- Rim and hub of a robot vacuum's drive wheel; 400,000 a year.
- Datum: wheel axis, z = 0 at the tyre's inner edge, the gearcase side. Sizes in mm.
- Hub insert: knurled brass, 8 across and 8 long, with a groove 2 wide; z = 9 to 17. The axle's flange presses on its inner end.
- Tyre: soft, 16 wide, 70 across, moulded with a 57.7 bore and stretched on. It must neither creep round nor roll off.
- Gearcase parts that reach inside: a hood up to z = 2.1, as far as 25.2 from the axis; a bearing boss 11.5 across up to z = 6.8; a pin boss, 16 from the axis, up to z = 6.4; a hair ring, 18.6 inside and 21 outside, up to z = 5.6.
- Load: 16 N on the tyre, 0.63 N m through the hub.
- Hair must not reach the bearing.

The gearcase reaches well into this wheel, so it is a dish, open at the back, with 2 mm walls. ABS is moulded round the brass insert, which the knurl holds against turning and the groove against pulling off. The hub is 12 mm across, which leaves 2 mm of plastic round the brass. It starts 0.5 mm above the insert's end.

Eight spokes, 1 mm thick, stiffen the face. They start at z = 10, which is 3.6 mm clear of the pin boss. A guard, 17 mm across, reaches down inside the gearcase's hair ring and overlaps it by 2.5 mm, so hair has no straight way to the bearing.

The tyre sits in a channel 59 mm across between 62 mm edges; it is stretched by 2%. Four keys, 0.8 mm high, stop it from creeping. The channel is an undercut, so two slides form it. The outer face rises 1 mm from its edge to its centre.

The model, in build123d:

```python
"""Wheel. A crowned dish, open toward the gearcase; z = 0 is the rim's rear edge."""

import math
from build123d import *

FINE_DRAFT = 0.6
WALL = 2.0
FLOOR = 1.8
LEAD_IN = 0.3
STAGES = [(0.5, 12, 37, 3, 0.1), (0.5, 13, 39, 3, 0.13), (0.6, 13, 35, 4, 0.1), (0.8, 12, 28, 6, 0.13)]
FLOOR_GAP, PLANE_GAP, END_PLAY = 0.7, 1, 0.2  # the gearcase's gears, with end play at each face: overlapping gears stay 0.6 apart
HUB_STEP = 0.2
PLANE_Z = [FLOOR + FLOOR_GAP + PLANE_GAP * k + sum(stage[3] for stage in STAGES[:k]) for k in range(4)]  # each gear's underside, from the gear cover's outer face
GEAR_HEAD = [PLANE_Z[k] + STAGES[k][3] + 2 * END_PLAY + HUB_STEP for k in range(1, 4)]
DECK_Z = 19.2
DECK_TOP = DECK_Z + FLOOR
HOOD_Z = GEAR_HEAD[2] + END_PLAY
HOOD_TOP = HOOD_Z + FLOOR
TYRE_W = 16
TYRE_Z = 22
DISC_D, DISC_CROWN, DISC_EDGE = 62, 1, 1.5
BEVEL_W, BEVEL_H = 1.7, 0.6  # round the wheel's face
RIM_D, BEAD_D, BEAD_W = 59, DISC_D, 1.4  # the tyre's channel
KEYS, KEY_W, KEY_H = 4, 3, 0.8
HUB_D, GUARD_D, SPOKES, SPOKE_Z = 12, 17, 8, 32
INSERT_D, INSERT_L, INSERT_GROOVE_D, INSERT_GROOVE_W = 8, 8, 6.8, 2
WHEEL_TOP = TYRE_Z + TYRE_W + DISC_CROWN
INSERT_Z = WHEEL_TOP - INSERT_L
AXLE_D = 4
ON_BASE = (Align.CENTER, Align.CENTER, Align.MIN)


def cornered(points, plane, radius=0.0):
    with BuildSketch(plane) as outline:
        Polygon(*points, align=None)
        if radius:
            fillet(outline.vertices(), radius)
    return outline.sketch


def turned(points, at=(0, 0), mode=Mode.ADD):
    """Revolves a section (r, z) about the upright axis through at."""
    plane = Plane((*at, 0), x_dir=(1, 0, 0), z_dir=(0, -1, 0))
    return revolve(cornered(points, plane), Axis((*at, 0), (0, 0, 1)), mode=mode)


def boss(at, d, tip_z, root_z, mode=Mode.ADD):
    """A round boss or core pin, d across at its tip, that widens toward its root."""
    root_r = d / 2 + abs(root_z - tip_z) * math.tan(math.radians(FINE_DRAFT))
    return turned([(0, tip_z), (d / 2, tip_z), (root_r, root_z), (0, root_z)], at, mode)


def seat(at, d, mouth_z, floor_z, angle=0.0):
    """A hole with a lead-in at its mouth; one that grips has no draft."""
    inward = math.copysign(LEAD_IN, floor_z - mouth_z)
    mouth = d / 2 + abs(floor_z - mouth_z) * math.tan(math.radians(angle))
    turned([(0, mouth_z), (mouth + LEAD_IN, mouth_z), (mouth, mouth_z + inward), (d / 2, floor_z), (0, floor_z)], at, Mode.SUBTRACT)


def make_hub_insert():
    """Knurled outside and grooved, so that the wheel neither turns on it nor pulls off."""
    with BuildPart() as insert:
        Cylinder(INSERT_D / 2, INSERT_L, align=ON_BASE)
        with BuildSketch(Plane.XY.offset((INSERT_L - INSERT_GROOVE_W) / 2)):
            Circle(INSERT_D / 2)
            Circle(INSERT_GROOVE_D / 2, mode=Mode.SUBTRACT)
        extrude(amount=INSERT_GROOVE_W, mode=Mode.SUBTRACT)
        seat((0, 0), AXLE_D, 0, INSERT_L)
        seat((0, 0), AXLE_D, INSERT_L, 0)
    return insert.part


def tyre_keys(z):
    with BuildSketch(Plane.XY.offset(z)) as keys:
        with PolarLocations(RIM_D / 2, KEYS):
            Polygon((-1, -KEY_W / 2), (KEY_H, 0.3 - KEY_W / 2), (KEY_H, KEY_W / 2 - 0.3), (-1, KEY_W / 2), align=None)
    return keys.sketch


face, rim, bead, crown = DISC_D / 2, RIM_D / 2, BEAD_D / 2, TYRE_W + DISC_CROWN
hub_z, under, inside, brow = INSERT_Z - TYRE_Z, crown - WALL, RIM_D / 2 - WALL, TYRE_W + BEVEL_H
with BuildPart() as wheel:
    with BuildSketch(Plane.XZ):
        with BuildLine():
            TangentArc((INSERT_D / 2, crown), (face - BEVEL_W, brow), tangent=(1, 0))
            Polyline((face - BEVEL_W, brow), (face - 0.1, TYRE_W), (face, TYRE_W - DISC_EDGE + 0.1), (rim, TYRE_W - DISC_EDGE), (rim, BEAD_W),
                     (bead, BEAD_W - 0.1), (bead - 0.1, 0), (inside + 0.3, 0), (inside, brow - WALL))
            TangentArc((INSERT_D / 2, under), (inside, brow - WALL), tangent=(1, 0))
            Line((INSERT_D / 2, under), (INSERT_D / 2, crown))
        make_face()
    revolve(axis=Axis.Z)
    # hub, hair guard and spokes
    boss((0, 0), HUB_D, hub_z + 0.5, under + 0.5)
    guard, guard_z = GUARD_D / 2, HOOD_TOP - DECK_TOP
    turned([(guard - 1, guard_z), (guard, guard_z), (guard + 0.15, under + 0.5), (guard - 1.15, under + 0.5)])
    spoke = [(-0.5, SPOKE_Z - TYRE_Z), (0.5, SPOKE_Z - TYRE_Z), (0.6, under + 0.2), (-0.6, under + 0.2)]
    for k in range(SPOKES):
        plane = Plane.YZ.rotated((0, 0, (k + 0.5) * 360 / SPOKES)).offset(HUB_D / 2 - 1)
        extrude(cornered(spoke, plane), inside + 1.5 - HUB_D / 2, dir=plane.z_dir)
    extrude(tyre_keys(BEAD_W / 2), TYRE_W - DISC_EDGE)
    with Locations((0, 0, hub_z)):
        add(make_hub_insert(), mode=Mode.SUBTRACT)
        Cylinder(AXLE_D / 2 + 1, INSERT_L, align=ON_BASE, mode=Mode.SUBTRACT)

result = wheel.part
```
